Fifteen cables and hoses, 4 to 10 mm thick, climb the inside of a travelling carriage's side plate. The track's fixed skirt slides past them at up to 900 mm/s, and they must never touch it. Please design the guard that keeps them apart.

The side plate's inner face is the datum. The skirt's face is 20 mm from it, and its lower edge is 124 mm above the floor. The carriage's top plate begins at 295 mm. The cables come up from below in a band about 100 mm wide and leave through an opening in the top plate, 106 mm wide and 26 mm deep, directly above.

The side plate has M5 threads at 150 and 270 mm above the floor, 66 mm to each side of the band's middle. There is no load beyond the cables' own push. Oil mist is present. One per robot, 120 a year.

The gap of 20 mm decides the section. A shallow channel, open toward the side plate, gives the cables 15 mm of depth. With 1.5 mm sheet its back stands 16.5 mm out and clears the skirt by 3.5 mm. Thicker stock would only eat into that gap.

It is laser cut and bent from DC01, which folds cleanly at an inside radius equal to its thickness. Zinc plating deals with the mist. The channel is 106 mm wide inside, the same as the opening above, so no cable meets a step.

A flange on each side takes two M5 screws, which go in from the skirt's side before the side plate goes onto the track. Apart from a tongue at its foot, the duct runs from 126 to 293 mm above the floor, 2 mm short of the top plate, so it never carries that plate's weight.

Without the tongue, the back would stop 2 mm above the skirt's lower edge, and nothing would keep the cables off that edge. The tongue is 100 mm wide and runs 8 mm further down, to 118 mm above the floor, which is 6 mm below the edge; the flanges end at 126 mm. The cables cross the cut edges at both ends, and square ones would chafe them, so all the cut edges but those of the screw holes are rounded to 0.5 mm before plating.

The model, in CadQuery:

```python
"""Cable duct. It keeps the rising cables off the track's skirt.
z is the height above the floor. The side plate's inner face is at x = 440, the skirt's face at x = 420, and the middle of the cables' band at y = 123."""

import cadquery as cq

CARRIAGE_TOP = 310
CLEARANCE = 5.5  # for M5


def cut_edges(part, thickness):
    """The edges of a bent sheet that lie between a cut face and one of its two sides."""
    faces = [f for f in part.faces().vals() if 2 * f.Area() / f.outerWire().Length() < thickness]
    edges = [e for f in faces for e in f.Edges()]
    return [e for e in edges if sum(e.isSame(other) for other in edges) == 1]


COVER_LOW = 124
CARRIAGE_HALF = 470
TOP_THICK = 15
PLATE_LOW = CARRIAGE_TOP - TOP_THICK
SIDE_THICK = 30
SIDE_IN = CARRIAGE_HALF - SIDE_THICK
WINDOW_Y = 123
WINDOW_HALF = 55
DUCT_SHEET, DUCT_DEEP, DUCT_HALF, DUCT_FLANGE, DUCT_ENDS = 1.5, 15, WINDOW_HALF - 2, 20, (COVER_LOW + 2, PLATE_LOW - 2)
DUCT_SCREWS = [(WINDOW_Y + hand * (DUCT_HALF + DUCT_FLANGE - 7), z) for hand in (1, -1) for z in (150, 270)]
BEND_IN, BEND_OUT = DUCT_SHEET, 2 * DUCT_SHEET
# The back's tongue reaches below the skirt's lower edge. It lies between the bends, and its roots are rounded
TONGUE_HALF, TONGUE_LOW, TONGUE_ROOT = 50, COVER_LOW - 6, 1
TONGUE_BACK = SIDE_IN - DUCT_DEEP
EDGE_ROUND = 0.5  # of the cut edges, which the cables cross

# One half of the bent sheet, from the middle of the back to the flange's end, then mirrored
part = (
    cq.Workplane("XY", origin=(SIDE_IN, WINDOW_Y, DUCT_ENDS[0]))
    .moveTo(-DUCT_DEEP, 0)
    .lineTo(-DUCT_DEEP, DUCT_HALF - BEND_IN)
    .tangentArcPoint((BEND_IN, BEND_IN))
    .lineTo(-BEND_OUT, DUCT_HALF)
    .tangentArcPoint((BEND_OUT, BEND_OUT))
    .lineTo(0, DUCT_HALF + DUCT_FLANGE)
    .lineTo(-DUCT_SHEET, DUCT_HALF + DUCT_FLANGE)
    .lineTo(-DUCT_SHEET, DUCT_HALF + DUCT_SHEET + BEND_IN)
    .tangentArcPoint((-BEND_IN, -BEND_IN))
    .lineTo(-DUCT_DEEP - DUCT_SHEET + BEND_OUT, DUCT_HALF + DUCT_SHEET)
    .tangentArcPoint((-BEND_OUT, -BEND_OUT))
    .lineTo(-DUCT_DEEP - DUCT_SHEET, 0)
    .close()
    .extrude(DUCT_ENDS[1] - DUCT_ENDS[0])
    .mirror("XZ", (0, WINDOW_Y, 0), union=True)
)

tongue = (
    cq.Workplane("XY", origin=(TONGUE_BACK - DUCT_SHEET / 2, WINDOW_Y, TONGUE_LOW))
    .rect(DUCT_SHEET, 2 * TONGUE_HALF)
    .extrude(DUCT_ENDS[0] - TONGUE_LOW)
)
part = (
    part.union(tongue)
    .edges("|X")
    .filter(lambda e: abs(e.Center().y - WINDOW_Y) < DUCT_HALF - 1 and e.Center().z > TONGUE_LOW + 1)
    .fillet(TONGUE_ROOT)
)
part = part.newObject(cut_edges(part, DUCT_SHEET)).fillet(EDGE_ROUND)

screw_holes = (
    cq.Workplane("YZ", origin=(SIDE_IN - 2 * DUCT_SHEET, 0, 0))
    .pushPoints(DUCT_SCREWS)
    .circle(CLEARANCE / 2)
    .extrude(3 * DUCT_SHEET)
)
result = part.cut(screw_holes)
```
